This block carries the gas in a panel-mounted shut-off valve. Heights are from its mounting face.

- Panel: foot 28.6 mm square, 4.5 mm holes on a 21.8 mm square for M4 screws with 7 mm heads. Three ports in line, 7.75 mm apart, 4.6 mm bore, recesses 7.4 × 0.6 mm. A helium probe must reach this joint.
- The side ports stay joined; the centre port opens under the seat.
- Seat, to be held down: 6.66 mm outside, 4 mm bore, from 9.1 to 11.5 mm, shoulder tapering in from 10.6 to 11.1 mm.
- Two 0.08 mm foils, 16.7 mm across, sealed at the rim by a ring 16.75 mm across and 3 mm high, with 5 kN on a land from 15.3 to 15.9 mm.
- Actuator: M18 × 1 spigot ending on that ring at 14.56 mm; 22.4 mm shoulder at 21.9 mm.
- Clean dry gas, vacuum to 8.6 bar.
- 3,000 a year.

Clean gas and a metal seal call for 316L, lapped and electropolished. I turn the boss, ledge, seat bore and thread from bar in one chucking so they share an axis, then mill the foot.

Ring and foils take 3.16 mm below the spigot, which puts the ledge at 11.4 mm. Its inner edge is rounded to 0.2 mm, and the flat begins at 14.8 mm, inside the clamping land.

The seat bore is 6.6 mm, 0.06 mm tight. A lip 0.45 mm thick stands round it and is crimped over the seat's shoulder.

The ring chamber is 14.4 mm across, so a straight hole from a side port would hit its wall. Two 3 mm passages tilt inward by 15° and can be drilled through the ports.

The boss is 22.4 mm across and clears the screw heads by 0.7 mm. A relief of 18.2 mm ends the thread, with a cone below it that leads foils and ring into their pocket. A 1.5 mm hole through the foot admits the helium probe.

The model, in build123d:

```python
"""Body, its lip drawn as crimped over the seat. It is turned straight, as crimp = 0 draws it, so that the seat can go in."""

from math import cos, radians, sin, tan
from build123d import *

EDGE = 0.2
FOOT_W, FOOT_T, FOOT_R, BOLT_D, BOLT_PITCH = 28.6, 6.3, 3, 4.5, 21.8
BOSS_D, BOSS_R, BODY_H = 22.4, 0.4, 21.1
SNIFF_D, SNIFF_AT = 1.5, (6, 12)  # leak-test hole for the C-seals
PORT_D, PORT_PITCH, PORT_L, CSEAL_D, CSEAL_L = 4.6, 7.75, 4, 7.4, 0.6
THROAT_D, PASSAGE_D, PASSAGE_TILT = 4, 3, 15
LEDGE_Z, LEDGE_R, POCKET_D, POCKET_L, CHAMBER_D, CHAMBER_L = 11.4, 0.2, 16.8, 1.5, 14.4, 1.5
SPIGOT_D = 18
BODY_RELIEF = 1.5
CHAMBER_Z, POCKET_Z, BODY_RELIEF_D = LEDGE_Z - CHAMBER_L, LEDGE_Z + POCKET_L, SPIGOT_D + 0.2
BODY_RELIEF_Z = POCKET_Z + (BODY_RELIEF_D - POCKET_D) / 2  # a cone leads foils and ring from the relief into their pocket
BODY_THREAD_Z = BODY_RELIEF_Z + BODY_RELIEF
SEAT_BORE = 6.6
SEAT_H = 2.4
LAND_RISE = 0.1
LIP_OD, LIP_H, CRIMP, CRIMP_H = 7.5, 1.2, 0.6, 0.5
SEAT_AT = LEDGE_Z + LAND_RISE - SEAT_H
LIP_Z = CHAMBER_Z + LIP_H
CRIMP_Z = LIP_Z - CRIMP_H


def band(d, low, high, first=EDGE, last=EDGE):
    """One diameter with a chamfer at each end, as (diameter, z); negative chamfers open a bore."""
    return [(d - 2 * first, low)] * bool(first) + [(d, low + abs(first)), (d, high - abs(last))] + [(d - 2 * last, high)] * bool(last)


BOSS = band(BOSS_D, FOOT_T, BODY_H, 0)
POCKET = [(CHAMBER_D, CHAMBER_Z), (CHAMBER_D, LEDGE_Z), *band(POCKET_D, LEDGE_Z, POCKET_Z, 0, 0),
          *band(BODY_RELIEF_D, BODY_RELIEF_Z, BODY_THREAD_Z, 0, 0), *band(SPIGOT_D, BODY_THREAD_Z, BODY_H, 0, -EDGE)]
TILT = radians(PASSAGE_TILT)
PASSAGES = [(PASSAGE_D, CHAMBER_Z / cos(TILT) + 0.9, (0, side * ((LIP_OD + CHAMBER_D) / 4 + CHAMBER_Z * tan(TILT)), 0),
             (0, -side * sin(TILT), cos(TILT))) for side in (-1, 1)]
UP = (Align.CENTER, Align.CENTER, Align.MIN)


def turned(outside, inside=None, mode=Mode.ADD):
    """Revolves the half section between two outlines; without an inner one it is solid."""
    inside = inside or [(0, outside[0][1]), (0, outside[-1][1])]
    with BuildSketch(Plane.XZ) as section:
        Polygon(*[(d / 2, z) for d, z in outside + inside[::-1]], align=None)
    revolve(section.sketch, Axis.Z, mode=mode)


def drilled(d, depth, at, along):
    """Cuts a hole with the drill's 118 degree point."""
    with Locations(Plane(at, z_dir=along)):
        Cylinder(d / 2, depth, align=UP, mode=Mode.SUBTRACT)
        with Locations((0, 0, depth)):
            Cone(d / 2, 0, 0.3 * d, align=UP, mode=Mode.SUBTRACT)


def corner(part, d, z):
    """The round edge of that diameter at that height."""
    return part.edges().filter_by(GeomType.CIRCLE).sort_by_distance((d / 2, 0, z))[0]


crimp = CRIMP

with BuildPart() as body:
    with BuildSketch():
        RectangleRounded(FOOT_W, FOOT_W, FOOT_R)
        with GridLocations(BOLT_PITCH, BOLT_PITCH, 2, 2):
            Circle(BOLT_D / 2, mode=Mode.SUBTRACT)
        with Locations(SNIFF_AT):
            Circle(SNIFF_D / 2, mode=Mode.SUBTRACT)
    extrude(amount=FOOT_T)
    chamfer(body.edges().filter_by(Plane.XY), EDGE)
    turned(BOSS)
    fillet(corner(body, BOSS_D, FOOT_T), BOSS_R)
    # Ring chamber, ledge for the diaphragm's rim, relief and thread
    turned(POCKET, mode=Mode.SUBTRACT)
    fillet(corner(body, CHAMBER_D, LEDGE_Z), LEDGE_R)
    # The seat's bore, and the lip that leans over the seat
    turned(band(SEAT_BORE, SEAT_AT, CHAMBER_Z, 0, 0), mode=Mode.SUBTRACT)
    turned(*[[(d, CHAMBER_Z), (d, CRIMP_Z), (d - crimp, LIP_Z)] for d in (LIP_OD, SEAT_BORE)])
    # The centre port leads under the seat, both side ports into the ring chamber
    with GridLocations(0, PORT_PITCH, 1, 3):
        Cylinder(CSEAL_D / 2, CSEAL_L, align=UP, mode=Mode.SUBTRACT)
    for side in (-1, 0, 1):
        drilled(PORT_D, PORT_L, (0, side * PORT_PITCH, 0), (0, 0, 1))
    drilled(THROAT_D, LEDGE_Z, (0, 0, 0), (0, 0, 1))
    for passage in PASSAGES:
        drilled(*passage)

result = body.part
```
